Two wrist hinges on a small hand-guided arm each turn on one of these pins. Friction holds the hinge, so the pin also sets how far a stack of springs is pressed. Heights from the top of the bush's flange, in mm.

- Bush, lined, 8 bore: from 0 down to −5.5. The pin turns in it.
- Moving half: blind Ø8 bore from −6.5 to −12.5. The pin must stay fast there.
- Thrust washer, 0.8 thick, on the flange: it must turn with the pin. Its hole is Ø7.2, closed by a flat 2.8 from the axis.
- Three disc springs on that washer, bore 5.2, together 1.02 high when fitted.
- An M3 × 0.5 screw with a 5 mm shank closes the stack, seated hard on the pin's end. It carries a magnet read by an angle sensor.
- Loads: 2.1 N m bending at the joint between the halves; 56 N from the springs.
- 200 a year; dry room.

A magnet sits on the pin's end, so the pin is non-magnetic 316. Seat, journal and neck are turned in one chucking, which keeps the running part true to the pressed part.

The seat is Ø8.03, a press fit in the moving half, and the journal Ø7.97, free in the bush. Bending gives 32 × 2,130 / (π × 7.97³) = 43 MPa, so strength is not the limit.

Length is what matters. The end stands 0.8 + 1.02 = 1.82 mm above the flange. When the screw seats there, the springs are at their fitted height and nobody has to set them.

Above the journal a Ø7 neck has a milled flat 2.7 mm from the axis, which turns the thrust washer. The neck ends inside the washer's thickness, and a Ø5 end guides the springs. The M3 thread is 6 mm deep, for a 5 mm shank, with 1 mm of wall round it. A hole that ended at 6 mm too would leave the tap no run-out: its lead takes three pitches, 1.5 mm, so only 4.5 mm of thread would be full, and the screw would jam before it seats. The Ø2.5 tap drill therefore goes 7.5 mm deep, not counting its point. It reaches the joint between the halves, where it takes 1% off the pin's bending strength, and the stress is still 43 MPa.

CAD program (CadQuery, mm):

```python
"""Wrist pin, upright along z. The top of the bush's flange is at z = 1.5, so the brief's heights are z - 1.5."""

import math
import cadquery as cq

SEAM = 0.15
LEAD_IN = 0.3
LAP = 4
WASHER_T = 1  # friction washers
WASHER_SEAT = -LAP - WASHER_T
BUSH_BORE = 8  # PTFE-lined and sold oversize for an H7 seat
PIN_NECK_D = 7
PIN_FLAT = 2.7
PIN_STEP = 0.4
THRUST_T = 0.8
DISC_T, DISC_FITTED, DISC_GUIDE = 0.25, 0.34, 5  # DIN 2093 C, 56 N as fitted
NESTED, SERIES = 1, 3
BUSH_L = 5.5
PIN_FOOT = -11
PRESS = 0.03
RUN = 0.03
SHANK_D = 3
SHANK_HOLE = 6  # depth of full thread, drawn at the thread's outside diameter
TAP_DRILL_D = 2.5
TAP_DRILL_DEEP = 7.5  # three pitches beyond the thread, for the tap's lead

FLANGE_TOP = BUSH_L - LAP


def pin_top():
    """Above the bush's flange lie the thrust washer and the disc springs; the magnet screw seats on the pin's end."""
    return FLANGE_TOP + THRUST_T + SERIES * (DISC_FITTED + (NESTED - 1) * DISC_T)


def pin_blank():
    seat, journal, neck, guide = (BUSH_BORE + PRESS) / 2, (BUSH_BORE - RUN) / 2, PIN_NECK_D / 2, DISC_GUIDE / 2
    step, under_springs, top = FLANGE_TOP - PIN_STEP, FLANGE_TOP + THRUST_T - LEAD_IN, pin_top()
    outside = [
        (seat - LEAD_IN, PIN_FOOT),
        (seat, PIN_FOOT + 2 * LEAD_IN),
        (seat, WASHER_SEAT),
        (journal, WASHER_SEAT + LEAD_IN),
        (journal, step - SEAM),
        (journal - SEAM, step),
        (neck, step),
        (neck, under_springs),
        (guide, under_springs),
        (guide, top - SEAM),
        (guide - SEAM, top),
    ]
    return (
        cq.Workplane("XZ")
        .polyline([(0, PIN_FOOT)] + outside + [(0, top)])
        .close()
        .revolve(360, (0, 0, 0), (0, 1, 0))
    )


def tap_drill():
    """A hole with a 118 degree point."""
    top, r = pin_top(), TAP_DRILL_D / 2
    bottom = top - TAP_DRILL_DEEP
    tip = bottom - r / math.tan(math.radians(59))
    return (
        cq.Workplane("XZ")
        .polyline([(0, top), (r, top), (r, bottom), (0, tip)])
        .close()
        .revolve(360, (0, 0, 0), (0, 1, 0))
    )


def hinge_pin():
    """Pressed into the moving half; its neck has a flat for the thrust washer, and its end a thread for the magnet screw."""
    flat = (
        cq.Workplane("XY")
        .box(BUSH_BORE, BUSH_BORE, BUSH_BORE, centered=(False, True, False))
        .translate((PIN_FLAT, 0, FLANGE_TOP - PIN_STEP))
    )
    return (
        pin_blank()
        .cut(flat)
        .faces(">Z")
        .workplane(origin=(0, 0, 0))
        .hole(SHANK_D, SHANK_HOLE)
        .cut(tap_drill())
    )


result = hinge_pin()
```
